Every joint of a small walking robot is driven by a servo on one side and needs a plain pivot on the other. Design that pivot.

- It is fixed in a reamed 5 mm hole, with a lead-in of 0.4 mm at its mouth, through a plastic floor 3.6 mm thick. A servo sits 0.2 mm behind the floor, so nothing may come through.
- It runs in a ball bearing 5 x 10 x 4, whose inner ring is 6.9 mm across. The bearing's face is 2.0 mm from the floor's outer face. The bearing sits flush in a plate; its seat ends 4.4 mm behind that face, but for a 4 mm hole.
- The servo side locates the joint. The pivot must leave 0.5 mm of axial freedom.
- Radial load at the bearing: up to 100 N.
- The plastic around the hole is soft, and the pin must stay square to it.
- Dry rooms; 360 a year.

A pin held in 3.6 mm of plastic would soon tilt under 100 N. So it gets a 13 mm flange that bears on the floor's face and takes the tilting moment; the knurled shank, 5.03 mm and 3.5 mm long, holds the flange down and passes the 100 N into the floor. Less its chamfer and the hole's lead-in that is 100 / (5 x 2.7) = 7.4 MPa, which a plastic such as PETG bears.

Flange and collar together are 1.5 mm thick, which leaves the 0.5 mm of freedom in the 2.0 mm gap. The collar is 6.6 mm across, so it can touch only the bearing's inner ring.

The journal is 4.98 mm, a sliding fit, and 4.3 mm long. With the 0.5 mm used up, it still ends 0.1 mm short of the end of the bearing's seat. The load acts 2.5 mm from the collar: 100 x 2.5 / 12.1 mm³ = 21 MPa, little for steel. I use stainless steel 303, which turns freely and needs no coating on the journal. All diameters are turned in one chucking, so they run true to each other. Both ends are chamfered 0.4 mm.

CAD program (build123d, mm):

```python
"""Idler pin. The collar's face toward the bearing is z = 0; the journal points down."""

from build123d import *

HORN_FACE = 21.5  # height, over the joint's own zero, of the face that the servo drives
GAP = 49  # from that face down to the bearing's face
IDLER_FACE = HORN_FACE - GAP
IDLER_FLOAT = 0.5  # the servo's side alone locates a joint along its axis; this takes up the printed pieces' scatter
PIN_SHANK_D = 5.03
PIN_SHANK_L = 3.5
PIN_COLLAR_D, PIN_COLLAR_T, PIN_FLANGE_D = 6.6, 0.7, 13  # the flange bears on the floor's outer face; it keeps the pin from tilting
PIN_JOURNAL_D, PIN_JOURNAL_L, PIN_CHAMFER = 4.98, 4.3, 0.4
CUP = 25.5  # the floor's outer face lies this far below the joint's zero
PIN_SHOULDER = -CUP - IDLER_FACE - IDLER_FLOAT  # collar and flange together

journal, collar, flange, shank = (d / 2 for d in (PIN_JOURNAL_D, PIN_COLLAR_D, PIN_FLANGE_D, PIN_SHANK_D))
top = PIN_SHOULDER + PIN_SHANK_L
with BuildPart() as pin:
    with BuildSketch(Plane.XZ):
        Polygon((0, -PIN_JOURNAL_L), (journal, -PIN_JOURNAL_L), (journal, 0), (collar, 0), (collar, PIN_COLLAR_T), (flange, PIN_COLLAR_T),
                (flange, PIN_SHOULDER), (shank, PIN_SHOULDER), (shank, top), (0, top), align=None)
    revolve(axis=Axis.Z)
    rims = pin.edges().filter_by(GeomType.CIRCLE).sort_by(Axis.Z)
    chamfer([rims[0], rims[-1]], PIN_CHAMFER)

result = pin.part
```
